A stepper motor's coils must not touch the iron of their slots. We need the insulation that lines one slot, 40,000 a year.

Measured from the shaft's axis, the slot lies between two poles 8 mm wide and 45° apart. Its bottom is two yoke flats, each 36.5 mm out and square to its pole, with R0.75 in the corners. The stack is 121.8 mm long. At the inner end, a closing strip 13 mm wide and 0.35 mm thick lies on the pole shoes, 26.8 mm out along the slot's middle.

A moulded insulator covers each end of the stack. It has a recess 1.2 mm deep round the slot's edge, and a tongue 7 mm wide at the middle of the slot's bottom. The tongue's root fills the recess there, and the tongue enters the slot 3 mm deep, 0.35 mm off the yoke.

The coils run on 48 V and may reach 130 °C. They are wound straight onto this part, then varnished and baked. Every tenth of a millimetre here is lost to copper.

Polyester film of 0.25 mm is ample for 48 V, stands class B heat, and takes little from the copper. It is cut flat and folded hot, with bends where the poles meet the yoke and where the two yoke flats meet, so one strip covers both pole sides and the bottom.

The sharp edge of the stack is where wire would chafe through. The liner is therefore 123.8 mm long and stands 1 mm out at each end, inside the insulators' 1.2 mm recess. These cuffs are notched 8 mm wide in the middle, which lets the 7 mm tongues pass with 0.5 mm a side.

Towards the shaft it stops 27.6 mm out along each pole, about 0.1 mm to the side of the closing strip, so the strip can slide in last.

The model, in CadQuery:

```python
"""Slot liner. Its cuffs are notched for the insulators' tongues."""

import math
import cadquery as cq

STATOR_SHEET, STATOR_SHEETS = 0.35, 348
STACK = STATOR_SHEET * STATOR_SHEETS  # held to half a sheet by the count
POLES = 8
POLE_W = 8
POLE_PITCH = 360 / POLES
YOKE = 36.5
SLOT_R = 0.75
LINER = 0.25
LINER_START = 27.6
CUFF = 1
TONGUE_W = 7


def turned(point, degrees):
    c, s = math.cos(math.radians(degrees)), math.sin(math.radians(degrees))
    return (point[0] * c - point[1] * s, point[0] * s + point[1] * c, *point[2:])


def slot_lining(lining):
    """The line along poles and yoke of the first slot, at a distance off the iron."""
    x, y = YOKE - lining, POLE_W / 2 + lining
    return [
        (LINER_START, y),
        (x, y),
        (x, x * math.tan(math.radians(POLE_PITCH / 2))),
        turned((x, -y), POLE_PITCH),
        turned((LINER_START, -y), POLE_PITCH),
    ]


def upright_edges(body, points):
    """The edges that stand on the given points of the profile."""
    return body.newObject(
        [body.edges(cq.selectors.NearestToPointSelector((x, y, STACK / 2))).val() for x, y in points]
    )


outer, inner = slot_lining(0), slot_lining(LINER)
liner = (
    cq.Workplane("XY", origin=(0, 0, -CUFF))
    .polyline(outer + inner[::-1])
    .close()
    .extrude(STACK + 2 * CUFF)
)
liner = upright_edges(liner, inner[1:4]).fillet(SLOT_R - LINER)
liner = upright_edges(liner, outer[1:4]).fillet(SLOT_R)

notch = (
    cq.Workplane("XY")
    .box(12, TONGUE_W + 1, CUFF, centered=(True, True, False))
    .translate((YOKE, 0, 0))
    .rotate((0, 0, 0), (0, 0, 1), POLE_PITCH / 2)
)
for z in (-CUFF, STACK):
    liner = liner.cut(notch.translate((0, 0, z)))

result = liner
```
